Body of a three-jaw air gripper, 1,000 a year. Millimetres from the mounting face (z) and central axis (r); arms at 30°, 150°, 270°.

Host: three M6 on PCD 70 at 90°, 210°, 330°; spigot 25; dowel 5 at r22, 210°.

Each arm: piston axis z16.5, seals 24 inside r19.6 and 25 beyond, stop r5.5; cap 25.9×5 from r55.3, O-ring cord 1.5, DIN 472 ring 26×1.2; jaw flange 18.94×5.94 on z32, neck 9, out to r62.5; 8 mm drive pin at r25.5, travelling 8, its 9 mm barrel entering from below.

Centre: pivot pin 8×26 from z17.2; drag ring 11×2 under a crank at z32.2; linkage room 40 across; cover 1.5 thick, top z45, to r25.8, M4 screws at r21, 15.5 left of each arm's middle.

Two M5 air fittings, 0.7 MPa. T-shaped switch 6.7/4.7 wide, 6.8 deep. Loads: 18 N m per jaw, 1,290 N on the pivot at z40.

Bores, jaw slots and pivot must agree closely, so one block carries them all. It is milled from 6061-T6 plate, and hard anodising gives the slots and bores a wearing skin. The 24 and 25 mm bores are cut 0.025 mm over size for the coat. The spigot, dowel and pivot holes are cut to their finished sizes and plugged before anodising, so they stay bare. Coated, they would close by 0.025 mm: too tight for the host's spigot and dowel, and the pivot pin's press would grow from 0.015 to 0.04 mm in a wall only 1.5 mm thick.

The arms are 43 mm wide and 63 mm long. They have 4 mm under each 25 mm bore and 3 mm between bore and jaw slot. Webs 10 mm thick carry the bolts, so their heads sit low between the arms.

The bores meet around a central column that holds the pivot pin, and so form one opening chamber. Low drillings, splayed 10°, cross under two valleys and join the three cap chambers. All seven air drillings have reamed mouths for 4 mm balls.

A 20° cone at each bore's mouth, and another behind the ring groove, lead the cap's O-ring in twice, because it swells into that groove on the way. A 9.5 mm hole under each arm admits the drive pin.

CAD program (FreeCAD, mm):

```python
"""Body."""

from math import cos, hypot, radians, sin, sqrt, tan

import FreeCAD as App
import Part
from FreeCAD import Vector

NEAR, RIGHT, LEFT = 270, 30, 150
ARMS = (NEAR, RIGHT, LEFT)
REAR_VALLEY, FRONT_VALLEY = RIGHT + 60, LEFT + 60
STROKE = 8  # of each jaw
DRILL_POINT = 118
COAT_ROOM = 0.025  # hard anodising closes a bore or a slot by so much; the spigot, dowel and pivot holes are masked from it
ARM_R, ARM_W, BODY_H = 63, 43, 45
CORNER_L, CORNER_ANGLE, CORNER_BLEND = 7.5, 30, 5
END_W = ARM_W - 2 * CORNER_L * tan(radians(CORNER_ANGLE))
VALLEY_FILLET, TOP_CHAMFER = 10, 3.5
VALLEY_R = (ARM_W / 2 + VALLEY_FILLET) / sin(radians(60)) - VALLEY_FILLET
WEB_H, WEB_ARC = 10, 130
LEAD_IN = 0.3
MOUNT_PCD, MOUNT_D, MOUNT_CHAMFER = 70, 6.6, 0.3
REGISTER_D, REGISTER_DEPTH = 25, 2  # H7
DOWEL_D, DOWEL_PILOT, DOWEL_DEPTH, DOWEL_R = 5, 4.8, 6, 22  # H7
REAM_ROOM = 1  # a pilot hole goes so much deeper than its reamer
BORE_D, BORE_Z = 25, 16.5
INNER_BORE_D, STEP_R = 24, 19.6
FLOOR_R = 5.5
MOUTH_D = 26
CONE_ANGLE = 30  # leads each piston seal into its bore
STEP_L = (BORE_D - INNER_BORE_D) / 2 / tan(radians(CONE_ANGLE))
SEAT_L = (MOUTH_D - BORE_D - COAT_ROOM) / 2 / tan(radians(CONE_ANGLE))
RING_GROOVE_D, RING_GROOVE_W = 27.2, 1.3  # for a DIN 472 ring 26 x 1.2
RING_MARGIN = 1.5  # under the standard's 1.8, which is for loads far above a cap's
RING_GROOVE_R = ARM_R - RING_MARGIN - RING_GROOVE_W
RING_T = 1.2
CAP_D = MOUTH_D - 0.1
CAP_T = 5
CAP_R = RING_GROOVE_R + RING_GROOVE_W - RING_T - CAP_T  # inner face
CAP_PLAY = 0.5  # the cap goes in so much further, to let the ring snap in; air then holds it against the ring
SEAT_R = CAP_R - CAP_PLAY - (CAP_D - BORE_D - COAT_ROOM) / 2 / tan(radians(CONE_ANGLE))  # foot of the outer cone
ENTRY_ANGLE, ENTRY_L = 20, 1.1  # their edges are brushed round
ENTRY_D = MOUTH_D + 2 * ENTRY_L * tan(radians(ENTRY_ANGLE))
SLOT_Z, SLOT_W, SLOT_H, NECK_W = 32, 19, 6, 9.2
LIP_CHAMFER = 0.6  # under the lips; it clears the root of the jaw's neck and carries grease
JAW_PIN_R = 15.5
PIN_BOSS_R = 4.5  # metal round a pressed pin, in jaw and crank
CRANK_Z = 32.2
CRANK_ROOM_D = 40
PIVOT_D = 8
PIVOT_PILOT = 7.8
PIVOT_DEPTH = 14.8
PIVOT_PRESS = 0.015  # in aluminium
DRAG_BORE, DRAG_CORD, DRAG_SQUEEZE, DRAG_GROOVE_W = 11, 2, 0.45, 2.7  # 90 Shore A
DRAG_R, DRAG_Z = DRAG_BORE / 2 + DRAG_CORD - DRAG_GROOVE_W / 2, CRANK_Z - DRAG_CORD + DRAG_SQUEEZE  # the groove's outer wall centres the ring
JAW_TAIL_R = JAW_PIN_R - PIN_BOSS_R
DRIVE_R = 25.5
DRIVE_D = 8
ROOF_SLOT_W, ROOF_SLOT_L, ROOF_SLOT_Z = 9, STROKE + DRIVE_D + 1.5, 27.5
ACCESS_D, ACCESS_DEPTH = 9.5, 6  # pin and screw go in and out through the mounting face
SEAL_FLARE = 0.3
COVER_T = 1.5
COVER_SEAT_R = 26
COVER_Z = BODY_H - COVER_T
SCREW_AT = (21, 15.5)  # r, t
SCREW_M = 4
SCREW_CORE = 3.3
SCREW_THREAD, SCREW_DRILL = 8, 10.5  # depths
BALL_D = 4
WAY_D = 3.85
BALL_SEAT_D, BALL_SEAT_DEPTH = BALL_D - 0.05, 5
LOW_WAY_T, LOW_WAY_Z = 10.5, 3.5
LOW_WAY_SPLAY, LOW_WAY_L = 10, 53.8  # two of these cross under a valley, and each runs 1.3 past the crossing
LOW_WAYS = ((NEAR, 1), (RIGHT, -1), (RIGHT, 1), (LEFT, -1))  # arm and side; they chain the cap chambers
HIGH_WAY_T, HIGH_WAY_Z = 14.3, 25.5
OPEN_SIDE, CLOSE_SIDE = (RIGHT, 1), (LEFT, -1)  # the flanks that carry the ports
OPEN_WAY_L, CLOSE_WAY_L, VALLEY_WAY_L = 53, 30, 18
PORT_M, PORT_CORE, PORT_R, PORT_THREAD, PORT_DRILL = 5, 4.2, 36, 5, 7  # M5 x 0.8 ports
CRESCENT_D, CRESCENT_REACH = 14, 17  # a milled crescent opens a way into a cap chamber
CRESCENT_R = SEAT_R + SEAL_FLARE / tan(radians(CONE_ANGLE))  # where the cone is still as wide as the outer seal's free lip
GROOVES = ((NEAR, 1), (RIGHT, -1))
GROOVE_DEPTH, GROOVE_W, GROOVE_H, GROOVE_MOUTH = 6.8, 7, 4.8, 5
GROOVE_END_R = 23  # lets a switch slide in far enough to report closed jaws
GROOVE_T = ARM_W / 2 - GROOVE_DEPTH
X, Z = Vector(1, 0, 0), Vector(0, 0, 1)


def spot(arm, r, t=0, z=0):
    """A point of an arm, in the gripper's frame."""
    return App.Rotation(Z, arm).multVec(Vector(r, t, z))


def facing(point, out):
    """The placement at a point that turns Z to the way out."""
    return App.Placement(point, App.Rotation(Z, out))


def flank(arm, side, r, t, z):
    """A placement on a plane parallel to an arm's flank: x runs outward along the arm, z leaves the flank."""
    return App.Placement(spot(arm, r, side * t, z), App.Rotation(Z, arm) * App.Rotation(X, -90 * side))


def placed(shape, placement):
    return shape.transformed(placement.toMatrix())


def polygon(points):
    return Part.Face(Part.makePolygon([*points, points[0]]))


def slot(spacing, width, height):
    """A round-ended slot along X, centred on the origin, from z = 0 up."""
    c, r = spacing / 2, width / 2
    outline = Part.Wire([
        Part.LineSegment(Vector(-c, -r, 0), Vector(c, -r, 0)).toShape(),
        Part.Arc(Vector(c, -r, 0), Vector(c + r, 0, 0), Vector(c, r, 0)).toShape(),
        Part.LineSegment(Vector(c, r, 0), Vector(-c, r, 0)).toShape(),
        Part.Arc(Vector(-c, r, 0), Vector(-c - r, 0, 0), Vector(-c, -r, 0)).toShape(),
    ])
    return Part.Face(outline).extrude(Vector(0, 0, height))


def point_length(d):
    return d / 2 / tan(radians(DRILL_POINT / 2))


def drilled(*steps, chamfer=0):
    """A blind hole from the origin down -Z: steps of (diameter, depth), ending in the drill's point."""
    mouth = steps[0][0] / 2
    outline, top = [(0, 0), *([(mouth + chamfer, 0)] if chamfer else [])], chamfer
    for d, depth in steps:
        outline += [(d / 2, -top), (d / 2, -depth)]
        top = depth
    outline.append((0, -top - point_length(steps[-1][0])))
    return polygon([Vector(x, 0, z) for x, z in outline]).revolve(Vector(0, 0, 0), Z, 360)


def air_ways():
    """Each plugged drilling: its mouth, the way out of it, and its length."""
    splay = radians(LOW_WAY_SPLAY)
    low = [(spot(arm, ARM_R, side * LOW_WAY_T, LOW_WAY_Z), spot(arm, cos(splay), -side * sin(splay)), LOW_WAY_L) for arm, side in LOW_WAYS]
    high = [(spot(arm, ARM_R, side * HIGH_WAY_T, HIGH_WAY_Z), spot(arm, 1), length) for (arm, side), length in ((OPEN_SIDE, OPEN_WAY_L), (CLOSE_SIDE, CLOSE_WAY_L))]
    return [*low, *high, (spot(REAR_VALLEY, VALLEY_R, 0, HIGH_WAY_Z), spot(REAR_VALLEY, 1), VALLEY_WAY_L)]


def ports():
    """The opening and the closing port."""
    return [flank(arm, side, PORT_R, ARM_W / 2, HIGH_WAY_Z) for arm, side in (OPEN_SIDE, CLOSE_SIDE)]


def crescents(arm):
    """The centres of an arm's crescents, across and above the bore's axis."""
    low_t = LOW_WAY_T + (ARM_R - CRESCENT_R) * tan(radians(LOW_WAY_SPLAY))
    ways = [(side * low_t, LOW_WAY_Z - BORE_Z) for on, side in LOW_WAYS if on == arm]
    if arm == CLOSE_SIDE[0]:
        ways.append((CLOSE_SIDE[1] * HIGH_WAY_T, HIGH_WAY_Z - BORE_Z))
    return [tuple(v * (CRESCENT_REACH - CRESCENT_D / 2) / hypot(*way) for v in way) for way in ways]


def arm_corners():
    """The corners of one arm's end, anticlockwise, as r and t."""
    return [(ARM_R - CORNER_L, -ARM_W / 2), (ARM_R, -END_W / 2), (ARM_R, END_W / 2), (ARM_R - CORNER_L, ARM_W / 2)]


def upright_edges(shape, r_min, r_max):
    """The vertical edges between two distances from the Z axis."""
    return [e for e in shape.Edges
            if abs(e.Vertexes[0].Z - e.Vertexes[-1].Z) > 1
            and r_min < hypot(e.CenterOfMass.x, e.CenterOfMass.y) < r_max]


def star(corners, fillet_radius, height):
    """Three arms with these end corners, joined by round valleys."""
    half = corners[-1][1]
    plan = polygon([spot(arm, *p) for arm in ARMS for p in (*corners, (half / tan(radians(60)), half))])
    solid = plan.extrude(Vector(0, 0, height))
    return solid.makeFillet(fillet_radius, upright_edges(solid, 0, ARM_R / 2))


corners = arm_corners()
inner, outer = (INNER_BORE_D + COAT_ROOM) / 2, (BORE_D + COAT_ROOM) / 2

# Arms and webs
body = star(corners, VALLEY_FILLET, BODY_H)
body = body.makeFillet(CORNER_BLEND, upright_edges(body, ARM_R, 2 * ARM_R))
body = body.makeChamfer(TOP_CHAMFER, [e for e in body.Edges if e.CenterOfMass.z > BODY_H - 0.001])
webs = []
for arm in ARMS:
    start, end = spot(arm, *corners[-1]), spot(arm + 120, *corners[0])
    sagitta = WEB_ARC - sqrt(WEB_ARC**2 - ((end - start).Length / 2) ** 2)
    middle = (start + end) * 0.5 - spot(arm + 60, sagitta)
    webs.append(Part.LineSegment(spot(arm, *corners[0]), start).toShape())
    webs.append(Part.Arc(start, middle, end).toShape())
body = body.fuse(Part.Face(Part.Wire(webs)).extrude(Vector(0, 0, WEB_H))).removeSplitter()

# Mounting face
for arm in ARMS:
    valley = arm + 60
    body = body.cut(Part.makeCylinder(MOUNT_D / 2, 2 * WEB_H, spot(valley, MOUNT_PCD / 2)))
    body = body.cut(Part.makeCone(MOUNT_D / 2, MOUNT_D / 2 + MOUNT_CHAMFER, MOUNT_CHAMFER,
                                  spot(valley, MOUNT_PCD / 2, 0, WEB_H - MOUNT_CHAMFER)))
body = body.cut(Part.makeCylinder(REGISTER_D / 2, REGISTER_DEPTH))
body = body.cut(Part.makeCone(REGISTER_D / 2 + LEAD_IN, REGISTER_D / 2, LEAD_IN))
dowel_hole = drilled((DOWEL_D, DOWEL_DEPTH), (DOWEL_PILOT, DOWEL_DEPTH + REAM_ROOM), chamfer=LEAD_IN)
body = body.cut(placed(dowel_hole, facing(spot(FRONT_VALLEY, DOWEL_R), -Z)))
access_hole = drilled((ACCESS_D, ACCESS_DEPTH), chamfer=LEAD_IN)
for arm in ARMS:
    body = body.cut(placed(access_hole, facing(spot(arm, DRIVE_R), -Z)))

# Cover seat, crank room, groove for the drag ring, pivot hole
cover_seat = polygon([spot(arm + 60, 2 * COVER_SEAT_R, 0, COVER_Z) for arm in ARMS])
body = body.cut(cover_seat.extrude(Vector(0, 0, COVER_T)))
body = body.cut(Part.makeCylinder(CRANK_ROOM_D / 2, BODY_H, Vector(0, 0, SLOT_Z)))
drag_groove = Part.makeCylinder(DRAG_R + DRAG_GROOVE_W / 2, SLOT_Z - DRAG_Z, Vector(0, 0, DRAG_Z)).cut(
    Part.makeCylinder(DRAG_R - DRAG_GROOVE_W / 2, SLOT_Z - DRAG_Z, Vector(0, 0, DRAG_Z)))
body = body.cut(drag_groove)
pivot_hole = drilled((PIVOT_D - PIVOT_PRESS, PIVOT_DEPTH), (PIVOT_PILOT, PIVOT_DEPTH + REAM_ROOM), chamfer=LEAD_IN)
body = body.cut(pivot_hole.translated(Vector(0, 0, SLOT_Z)))
screw_hole = drilled((SCREW_M, SCREW_THREAD), (SCREW_CORE, SCREW_DRILL))
for arm in ARMS:
    body = body.cut(screw_hole.translated(spot(arm, *SCREW_AT, COVER_Z)))

for arm in ARMS:
    # T-slot, and the drive pin's slot in its floor
    half = [(SLOT_W / 2, SLOT_Z), (SLOT_W / 2, SLOT_Z + SLOT_H), (NECK_W / 2 + LIP_CHAMFER, SLOT_Z + SLOT_H),
            (NECK_W / 2, SLOT_Z + SLOT_H + LIP_CHAMFER), (NECK_W / 2, BODY_H)]
    t_slot = polygon([spot(arm, ARM_R, t, z) for t, z in [*half, *[(-t, z) for t, z in reversed(half)]]])
    body = body.cut(t_slot.extrude(spot(arm, JAW_TAIL_R - ARM_R)))
    roof_slot = slot(ROOF_SLOT_L - ROOF_SLOT_W, ROOF_SLOT_W, SLOT_Z - ROOF_SLOT_Z)
    body = body.cut(placed(roof_slot, App.Placement(spot(arm, DRIVE_R + STROKE / 2, 0, ROOF_SLOT_Z), App.Rotation(Z, arm))))

    # Stepped bore, cap seat with its lead-ins, ring groove and crescents
    bore = polygon([spot(arm, r, t, BORE_Z) for r, t in (
        (FLOOR_R, 0), (ARM_R, 0), (ARM_R, ENTRY_D / 2), (ARM_R - ENTRY_L, MOUTH_D / 2),
        (RING_GROOVE_R + RING_GROOVE_W, MOUTH_D / 2), (RING_GROOVE_R + RING_GROOVE_W, RING_GROOVE_D / 2),
        (RING_GROOVE_R, RING_GROOVE_D / 2), (RING_GROOVE_R, ENTRY_D / 2), (RING_GROOVE_R - ENTRY_L, MOUTH_D / 2),
        (SEAT_R + SEAT_L, MOUTH_D / 2), (SEAT_R, outer), (STEP_R + STEP_L, outer), (STEP_R, inner), (FLOOR_R, inner))])
    body = body.cut(bore.revolve(Vector(0, 0, BORE_Z), spot(arm, 1), 360))
    for t, up in crescents(arm):
        body = body.cut(Part.makeCylinder(CRESCENT_D / 2, RING_GROOVE_W, spot(arm, CRESCENT_R, t, BORE_Z + up), spot(arm, 1)))

# Switch grooves, open at the arm's end
for arm, side in GROOVES:
    for width, height in ((GROOVE_W, GROOVE_H), (GROOVE_MOUTH, GROOVE_DEPTH)):
        groove = slot(2 * (ARM_R - GROOVE_END_R), width, height)
        body = body.cut(placed(groove, flank(arm, side, ARM_R, GROOVE_T, BORE_Z)))

# Air ways and ports; a drill starts clear of a slanted or hollow face
for mouth, out, length in air_ways():
    way = drilled((BALL_SEAT_D, BALL_SEAT_DEPTH + 1), (WAY_D, length + 1))
    body = body.cut(placed(way, facing(mouth + out, out)))
port_hole = drilled((PORT_M, PORT_THREAD), (PORT_CORE, PORT_DRILL))
for port in ports():
    body = body.cut(placed(port_hole, port))

result = body.removeSplitter()
Part.show(result)
```
